A drone's wing panels slide onto a round spar, which can't stop them from twisting or slipping off. A second member, 102 behind the spar, must do both for the panel on each side of a 4 mm aluminium frame. Measured from the frame's middle, each panel has a block with a 10.4 mm bore centred 33 out, and a stainless M4 × 12 screw comes down through it from the wing's upper side. The frame offers a 10.2 mm hole, and a 2 mm dowel hole 7.5 behind its centre, square to the screws. Twisting puts about 100 N across the pin at each block. The joint sees salt air, and panels come off for every road trip. Annual need: 40.

The job is a shear pin that also holds two screws in a fixed direction. It is turned from 6061 aluminium, then cross-drilled and tapped.

At 10 in diameter it has 98 mm³ of section modulus. A load of 100 N acting 31 from the frame's face gives 3.1 N·m, or 32 MPa, far below the alloy's yield. The length of 84 carries the pin 9 past each screw, and 1 mm chamfers help the panel on.

The two M4 holes lie 33 each side of the middle and must face the screws, but a plain round pin could turn while it is being bonded. A 20 mm collar therefore rests on the frame, and a 2 mm dowel through it sets the angle. The collar also sets the depth, so both tapped holes land under their screws.

The threads are bare aluminium, which corrodes against dry stainless screws in salt air until they seize. The pin alone doesn't prevent that, so both screws go in with barrier paste, of a kind that doesn't set, and get a fresh coat each time a panel goes on. A tube of it belongs in the drone's road kit, and the coating in its rigging instructions.

CAD program (CadQuery, mm):

```python
"""Drag pin. A dowel through its collar clocks the two tapped holes square to the wing."""

import cadquery as cq

PLATE = 4
PIN_D = 10
PIN_L = 84
LOCK_X = 33
PIN_COLLAR = 20
PIN_DOWEL = 7.5
DOWEL_SEAT = 2.03

r, end, collar = PIN_D / 2, PIN_L / 2, PIN_COLLAR / 2
pin = (
    cq.Workplane("XZ")
    .polyline([
        (0, -end), (r - 1, -end), (r, 1 - end), (r, PLATE / 2), (collar, PLATE / 2),
        (collar, PLATE / 2 + 2), (r, PLATE / 2 + 2), (r, end - 1), (r - 1, end), (0, end),
    ])
    .close()
    .revolve(360, (0, 0, 0), (0, 1, 0))
)

# tapped M4; the stainless screws get fresh barrier paste at every fitting
taps = (
    cq.Workplane("XZ")
    .pushPoints([(0, LOCK_X), (0, -LOCK_X)])
    .circle(2)
    .extrude(PIN_D, both=True)
)
dowel = cq.Workplane("XY").center(PIN_DOWEL, 0).circle(DOWEL_SEAT / 2).extrude(end)

result = pin.cut(taps).cut(dowel)
```
